Body of a mains-powered school hotplate stirrer. Millimetres from the plate's axis at bench level; y points to the controls, z up, axes right-handed. 20,000 a year.
- Earthed; under 70 °C beneath a 250 °C plate; spills, ethanol; at most 140 wide.
- Hot plate, 120 square, 20 N anywhere: M3 studs (±38,±38), 7 mm spacers seated at z 59.
- Through the deck: 48.4 mm rotor on the axis; 12 mm lead hole (-43,4).
- M3 from below: motor bracket (0,±33,45), supply (42,±26,45), cover (±50,-52,6) and (±50,122,6). M4 earth (-32,-18,42).
- Panel sloping 30° through (0,101.5,42.5): M7 potentiometers at x ±33; 3 mm light pipes 4 and 16 upslope; boards 18 behind, M3 screws at x ±45, 29 upslope.
- Rear wall, y -65: C14 inlet at x 25.5, z 24, screws 36 apart; rod holder, M4 screws at x -23.5, z 23 and 40.5.
- Wall at -x: switch window 19.4 x 13.2 at y -32.5, z 19.5, for walls 2.4 to 3.

The body must be earthed, sit under a 250 °C plate and offer mountings on nearly every side. I die-cast it in aluminium A380: the bosses come with the shot, and 20,000 a year carries the die. Walls are 2.5 mm, which suits the snap-in switch, and lean 2° for release.

Two slides shape the undersides of the gutters over the inlet and the switch, and the one at -x also forms the switch window. The inlet's opening is a notch open at the rim, so it needs none itself. Screw holes and panel holes are drilled afterwards, and the powder coat stands ethanol.

I don't seal the deck. Each hole has a lip 4 mm high, and a ridge over 6 mm high keeps puddles off the controls, so they run off at the sides and back. On a plain wall the liquid would run down over the mains inlet and the switch, whose unsealed rims lap their openings by only 1 mm and 0.9 mm. So a gutter is cast on the wall above each, which leaves no joint to seal. It is 10 mm wide, with a lip 4 mm high, and falls 2 mm from its middle to both ends. The inlet's rim is 48 mm wide and its gutter 56 mm long; the switch's rim is 21 mm and its gutter 30 mm. The liquid thus leaves 4 mm and 4.5 mm to the side of them. The switch's gutter makes the body 131 mm wide, within the 140 mm allowed. The rotor's opening is 52 mm, 1.8 mm clear all round.

With 20 N at a corner of the plate, the nearest post carries 20/4 x (1 + 60/38 + 60/38) = 21 N. There the nut's seat is recessed, leaving 5 mm of metal under the spacer.

The part in CadQuery (millimetres):

```python
"""Housing."""

from math import cos, radians, sin, tan
import cadquery as cq

WIDTH, REAR, FRONT, RIM, DECK = 122, -65, 135, 3, 55
CORNER, EDGE, DRAFT = 6, 3, 2
BOW, BOW_X, BOW_BLEND = 6, 38, 30
RIDGE_FOOT, RIDGE_Y, RIDGE_R = 59, 66, 5
SLOPE, KNOB_Y, KNOB_Z, KNOB_X = 30, 101.5, 42.5, 33
LAMP_V = (4, 16)
PIPE_D = 3
SEAT_W, SEAT_DEPTH, SEAT_DRAFT = 29, 1.5, 1
INLET_X, INLET_Z, INLET_PITCH, NOTCH_W, NOTCH_TOP = 25.5, 24, 36, 28, 40
ROCKER_Y, ROCKER_Z, ROCKER_WINDOW = -32.5, 19.5, (19.4, 13.2)
WALL, BOSS_D, BOSS_DRAFT, BOSS_Z = 2.5, 6.5, 1.2, 45
OPENING, LIP = 52, 4  # for the rotor; every hole in the deck has a lip that stands higher than a puddle
BRACKET_SCREWS = [(0, -33), (0, 33)]
SUPPLY_X, SUPPLY_PITCH = 42, 52
EARTH_AT = (-32, -18)
COVER_Z = 5
COVER_T = 1
FEET = [(x, y) for x in (-50, 50) for y in (-52, 122)]
BUSH_AT = (-43, 4)
BUSH_HOLE = 12
POSTS = [(x, y) for x in (-38, 38) for y in (-38, 38)]
POST_Z = 54
SPACER_BORE = 3.5
POST_BOSS = 12
BOARD_DEPTH = 18
BOARD_SCREWS = [(-45, 29), (45, 29)]
ROD_X = -23.5
HOLDER_WINDOW = (18, 45.5)
HOLDER_BACK = 10
HOLDER_SCREWS_Z = (23, 40.5)
TAP_DRILL = {3: 2.5, 4: 3.3, 5: 4.2, 6: 5}
PANEL = cq.Plane((0, KNOB_Y, KNOB_Z), (-1, 0, 0), (0, sin(radians(SLOPE)), cos(radians(SLOPE))))
BOARD = PANEL.location * cq.Location((0, 0, -BOARD_DEPTH), (0, 1, 0), 180)
LEAN = tan(radians(DRAFT))
INLET = cq.Location((INLET_X, REAR + (INLET_Z - RIM) * LEAN, INLET_Z), (1, 0, 0), 90 - DRAFT)
SEAT = cq.Location((ROD_X, REAR + SEAT_DEPTH, RIM), (1, 0, 0), 90 - SEAT_DRAFT)
SUPPLY_SCREWS = [(SUPPLY_X, s * SUPPLY_PITCH / 2) for s in (-1, 1)]
HOLDER_SCREWS = [cq.Location((ROD_X, REAR + SEAT_DEPTH - HOLDER_BACK, z), (1, 0, 0), 90) for z in HOLDER_SCREWS_Z]
INLET_SCREWS = [INLET * cq.Location((s * INLET_PITCH / 2, 0, 0)) for s in (-1, 1)]


def on_side(side, y, z):
    """A place on the left (-1) or right (1) wall, z pointing out."""
    wall = cq.Location((side * (WIDTH / 2 - (z - RIM) * LEAN), y, z), (0, 0, 1), side * 90)
    return wall * cq.Location((0, 0, 0), (1, 0, 0), 90 - DRAFT)


def from_below(points, z):
    return [cq.Location((x, y, z), (1, 0, 0), 180) for x, y in points]


ROCKER = on_side(-1, ROCKER_Y, ROCKER_Z)
# Gutters that lead spills past the inlet and the switch: the middle of the underside, length
GUTTERS = [(INLET * cq.Location((0, 21, 0)), 56), (ROCKER * cq.Location((0, 25.5, 0)), 30)]
GUTTER = [(0, -1), (0, 10), (6, 10), (6, 8.5), (2, 8), (2, -1)]  # section, up and out from the wall; the lip thins upwards for release
GUTTER_FALL = 2  # from the middle to each end
DECK_HOLES = [(OPENING + 2 * WALL, OPENING, [(0, 0)]), (BUSH_HOLE + 2 * WALL, BUSH_HOLE, [BUSH_AT]), (POST_BOSS, SPACER_BORE, POSTS)]
HOUSING_HOLES = [
    (from_below(FEET, COVER_Z + COVER_T), 3, 10, 8),
    (from_below(BRACKET_SCREWS + SUPPLY_SCREWS, BOSS_Z), 3, 7.5, 5.5),
    (from_below([EARTH_AT], BOSS_Z - 3), 4, 10.5, 8.5),
    ([BOARD * cq.Location((x, y, 0)) for x, y in BOARD_SCREWS], 3, 7.5, 5.5),
    (INLET_SCREWS, 3, 9, 8),
    ([p * cq.Location((0, 0, -HOLDER_BACK)) for p in HOLDER_SCREWS], 4, 11, 10),
    ([PANEL.location * cq.Location((x, 0, 0)) for x in (-KNOB_X, KNOB_X)], 7.5, 4, 0),
    ([PANEL.location * cq.Location((0, v, 0)) for v in LAMP_V], PIPE_D, 4, 0),
]


def bore(d, depth, thread=0):
    """A drilled hole down from z = 0, with the drill's point, tapped to the depth thread."""
    r = (TAP_DRILL[d] if thread else d) / 2
    point = cq.Solid.makeCone(r, 0, 0.6 * r, cq.Vector(0, 0, -depth), cq.Vector(0, 0, -1))
    hole = cq.Workplane("XY").circle(r).extrude(-depth).union(point)
    if thread:
        hole = hole.union(cq.Workplane("XY").circle(d / 2).extrude(-thread))
    return hole.val()


def flared(place, width, height, corner, length, draft):
    """A rectangular post that widens along z, with sharp corners if corner is 0."""
    sections = []
    for z in (0, length):
        grow = z * tan(radians(draft))
        section = cq.Sketch().rect(width + 2 * grow, height + 2 * grow)
        if corner:
            section = section.vertices().fillet(corner + grow)
        sections.append(section.moved(cq.Location((0, 0, z))))
    return cq.Workplane(cq.Plane(place)).placeSketch(*sections).loft(ruled=True)


def hull(inset, edge):
    """The housing's outer body, or with an inset the room inside it."""
    def panel_z(y):
        return KNOB_Z - (y - KNOB_Y) * tan(radians(SLOPE))

    def inward(face):
        wire = face.outerWire()
        return wire.offset2D(-inset)[0] if inset else wire

    outline = (
        cq.Workplane("XY", origin=(0, 0, RIM))
        .moveTo(BOW_X, FRONT)
        .threePointArc((0, FRONT + BOW), (-BOW_X, FRONT))
        .lineTo(-WIDTH / 2, FRONT)
        .lineTo(-WIDTH / 2, REAR)
        .lineTo(WIDTH / 2, REAR)
        .lineTo(WIDTH / 2, FRONT)
        .close()
        .val()
    )
    plan = cq.Face.makeFromWires(outline)
    plan = plan.fillet2D(CORNER, [v for v in plan.Vertices() if abs(v.X) > BOW_X + 1])
    plan = plan.fillet2D(BOW_BLEND, [v for v in plan.Vertices() if abs(abs(v.X) - BOW_X) < 0.1])
    body = cq.Workplane("XY", origin=(0, 0, RIM)).add(inward(plan)).toPending().extrude(DECK + 10, taper=DRAFT)

    nose = FRONT + 3 * BOW
    points = [(2 * REAR, -10), (nose, -10), (nose, panel_z(nose)), (RIDGE_Y, panel_z(RIDGE_Y)), (RIDGE_FOOT, DECK), (2 * REAR, DECK)]
    side = cq.Face.makeFromWires(cq.Wire.makePolygon([cq.Vector(-WIDTH, y, z) for y, z in points], close=True))
    side = side.fillet2D(RIDGE_R, [v for v in side.Vertices() if 0 < v.Y < FRONT])
    body = body.intersect(
        cq.Workplane("YZ", origin=(-WIDTH, 0, 0)).add(inward(side)).toPending().extrude(2 * WIDTH)
    )

    roof = [e for f in body.faces().vals() if f.normalAt().z > 0.3 for e in f.Edges()]
    body = body.newObject([e for e in roof if sum(e.isSame(other) for other in roof) == 1]).fillet(edge)
    # the rod holder's seat
    return body.cut(flared(SEAT * cq.Location((0, 0, -inset)), SEAT_W + 2 * inset, 3 * DECK, 0, 6, 20))


def make_casting():
    """The housing as it leaves the die."""
    inside = cq.Workplane("XY")  # bosses and ribs
    for points, z, d in ((FEET, COVER_Z + COVER_T, BOSS_D), (BRACKET_SCREWS + SUPPLY_SCREWS, BOSS_Z, BOSS_D),
                         ([EARTH_AT], BOSS_Z - 3, BOSS_D + 1.5)):
        for x, y in points:
            inside = inside.union(
                cq.Solid.makeCone(d / 2, d / 2 + DECK * tan(radians(BOSS_DRAFT)), DECK, cq.Vector(x, y, z))
            )
    for x, y in FEET:
        inside = inside.union(flared(cq.Location((x * 1.15, y, COVER_Z + 3)), 15, 1.5, 0, DECK, 1))
    rib_z = HOLDER_WINDOW[0] - 1
    inside = inside.union(flared(cq.Location((ROD_X, REAR + 4, rib_z)), 8, 10, 2, DECK, 1))
    for p in INLET_SCREWS:
        inside = inside.union(flared(cq.Location((p.toTuple()[0][0], REAR + 1.5, rib_z)), 6, 10, 2, DECK, 1))

    board_bosses = cq.Workplane("XY")
    grow = 2 * DECK * tan(radians(BOSS_DRAFT))
    for px, py in BOARD_SCREWS:
        x, y, _ = (BOARD * cq.Location((px, py, 0))).toTuple()[0]
        board_bosses = board_bosses.union(
            cq.Workplane("XY", origin=(x, y + 2, BOSS_Z - 10))
            .slot2D(BOSS_D + 4, BOSS_D - 0.5, 90)
            .workplane(offset=DECK)
            .slot2D(BOSS_D + 4 + grow, BOSS_D - 0.5 + grow, 90)
            .loft(ruled=True)
        )
    board_bosses = board_bosses.cut(cq.Workplane(cq.Plane(BOARD)).rect(400, 400).extrude(200))

    casting = hull(0, EDGE).cut(hull(WALL, 1).cut(inside).cut(board_bosses))
    for d, hole, places in DECK_HOLES:
        for x, y in places:
            casting = casting.union(cq.Solid.makeCone(d / 2, d / 2 - 0.3, LIP, cq.Vector(x, y, DECK)))
        casting = (
            casting.edges("%CIRCLE")
            .filter(lambda e: abs(e.Center().z - DECK) < 0.1 and abs(e.radius() - d / 2) < 0.01)
            .fillet(1)
        )
        for x, y in places:
            casting = casting.cut(
                cq.Solid.makeCone(hole / 2 + 0.4, hole / 2, LIP + WALL, cq.Vector(x, y, DECK - WALL))
            )
    for x, y in POSTS:  # the nuts' seats
        casting = casting.cut(cq.Solid.makeCone(4.6, 4.4, WALL, cq.Vector(x, y, POST_Z - WALL)))

    section = cq.Wire.makePolygon([cq.Vector(0, y, z) for y, z in GUTTER], close=True)
    for place, length in GUTTERS:
        for s in (-1, 1):
            half = cq.Solid.extrudeLinear(section, [], cq.Vector(s * length / 2, -GUTTER_FALL, 0))
            casting = casting.union(half.moved(place))

    foot = (NOTCH_W + 1.4) / 2
    notch_h = NOTCH_TOP - RIM
    top = foot - notch_h / tan(radians(89))
    casting = casting.cut(
        cq.Workplane("XZ", origin=(INLET_X, REAR, RIM))
        .polyline([(-foot, 0), (foot, 0), (top, notch_h), (-top, notch_h)])
        .close()
        .extrude(-10)
    )
    window = (
        cq.Workplane(cq.Plane(ROCKER * cq.Location((0, 0, -WALL - 0.5))))
        .rect(ROCKER_WINDOW[0] - 1, ROCKER_WINDOW[1] - 1)
        .offset2D(0.5)
        .val()
    )
    return casting.cut(cq.Solid.extrudeLinear(window, [], cq.Vector(-2 * WALL, 0, 0)))


housing = make_casting()
for mouths, d, depth, thread in HOUSING_HOLES:
    hole = bore(d, depth, thread)
    for mouth in mouths:
        housing = housing.cut(cq.Workplane(obj=hole.moved(mouth)))

result = housing
```
